Please design the guard behind the mower's right rear wheel. It keeps fingers and thrown wet grass away from the tyre, from above the axle round the back to about 35 mm below axle height.

Measure from the axle: x forward, y outward from the mower's middle, z up. The tyre has a radius of 103 mm and runs from y = 177 to 227. The chassis floor's underside is at z = 0; its side edge is at y = 166 and its rear edge at x = -88. Two holes for 4.2 mm thread-forming screws, driven from below, are at x = -66 and -44, y = 155. The axle's clamp takes the floor ahead of x = -25.

Expect a 20 N push down on the outer edge, and years of sun and rain. One per mower, 40,000 a year.

Sun decides the material: ASA keeps its colour and toughness outdoors, and moulding gives the curved shape directly.

An arc follows the tyre 6 to 11 mm outside it, from the tyre's top, straight above the axle, to 34 mm below the axle's height at the back. It reaches y = 217, so only the tyre's last 10 mm stay open. It is 4 mm thick beside the web and 3 mm at its outer edge, which lets the mould open sideways.

The upright web, 3 mm thick at y = 168 to 171, passes the floor's edge by 2 mm and stays 6 mm from the tyre. From it a tab, 42 mm long and about 3 mm thick, reaches under the floor to the two screws.

A 20 N push acts 62 mm outside the screws. Across the holes that is 1.24 N m / 45 mm³ = 28 MPa, which ASA stands.

The part in build123d (millimetres):

```python
"""Right wheel guard, in its place on the mower: z = 0 is the lawn, 103 below the axle, and y points to the left, so the finished guard lies at negative y."""

import math
from functools import cache
from build123d import *

WALL = 3
DRAFT = 1
CLEAR = 4.6
AXLE_Z = 103
GUARD_ARC = [(2, 217), (-34, 211.5), (-67, 194.5), (-94, 166), (-111, 130), (-117, 93), (-113, 69)]
GUARD_Y = (156, 168, 217)
GUARD_SCREWS = [(-66, 155), (-44, 155)]
FLOOR_Z = 103


def lean(height, degrees=DRAFT):
    return abs(height) * math.tan(math.radians(degrees))


def across(corners, y0=-300, y1=300):
    """A side profile of (x, z) corners, run across the mower."""
    return Solid.extrude(Face(Wire.make_polygon([(x, y0, z) for x, z in corners])), (0, y1 - y0, 0))


def shifted(point, by):
    return point[0] + by[0], point[1] + by[1]


def guard_band(outer, inner, y):
    """The wheel guard's arc in the plane y, between two depths under its outside; its ends are drafted from the web."""
    short = lean(y - GUARD_Y[1], 0.7)
    line = [shifted(GUARD_ARC[0], (-short, 0)), *GUARD_ARC[1:-1], shifted(GUARD_ARC[-1], (0, short))]
    arcs = [[(x - x / math.hypot(x, z - AXLE_Z) * by, y, z - (z - AXLE_Z) / math.hypot(x, z - AXLE_Z) * by) for x, z in line] for by in (outer, inner)]
    marks = list(range(len(GUARD_ARC)))
    return Wire([Edge.make_spline(arcs[0], parameters=marks), Edge.make_line(arcs[0][-1], arcs[1][-1]), Edge.make_spline(arcs[1][::-1], parameters=marks), Edge.make_line(arcs[1][0], arcs[0][0])])


@cache
def make_left_wheel_guard():
    inner, web, outer = GUARD_Y
    with BuildPart() as guard:
        add(Solid.make_loft([guard_band(0.3, 3.7, inner), guard_band(0, 4, web), guard_band(0.5, 3.5, outer)], True))
        add(Solid.make_loft([guard_band(2, 12, web), guard_band(2, 12, web + WALL)], True))
        add(across([(-108, 80), (-60, 80), (-32, 96), (-32, 112), (-70, 184), (-92, 162), (-106, 128)], web, web + WALL))
        tab = [Wire.make_polygon([(-76 + s, y, FLOOR_Z - WALL + s), (-34 - s, y, FLOOR_Z - WALL + s), (-34 - s, y, FLOOR_Z - 0.13 - s), (-76 + s, y, FLOOR_Z - 0.13 - s)]) for y, s in ((web, -0.15), (web - 21, 0.08))]
        add(Solid.make_loft(tab, True))
        with Locations([(x, y, FLOOR_Z) for x, y in GUARD_SCREWS]):
            Hole(CLEAR / 2, 4)
    return guard.part


@cache
def make_right_wheel_guard():
    with BuildPart() as guard:
        add(make_left_wheel_guard().mirror(Plane.XZ))
    return guard.part


result = make_right_wheel_guard()
```
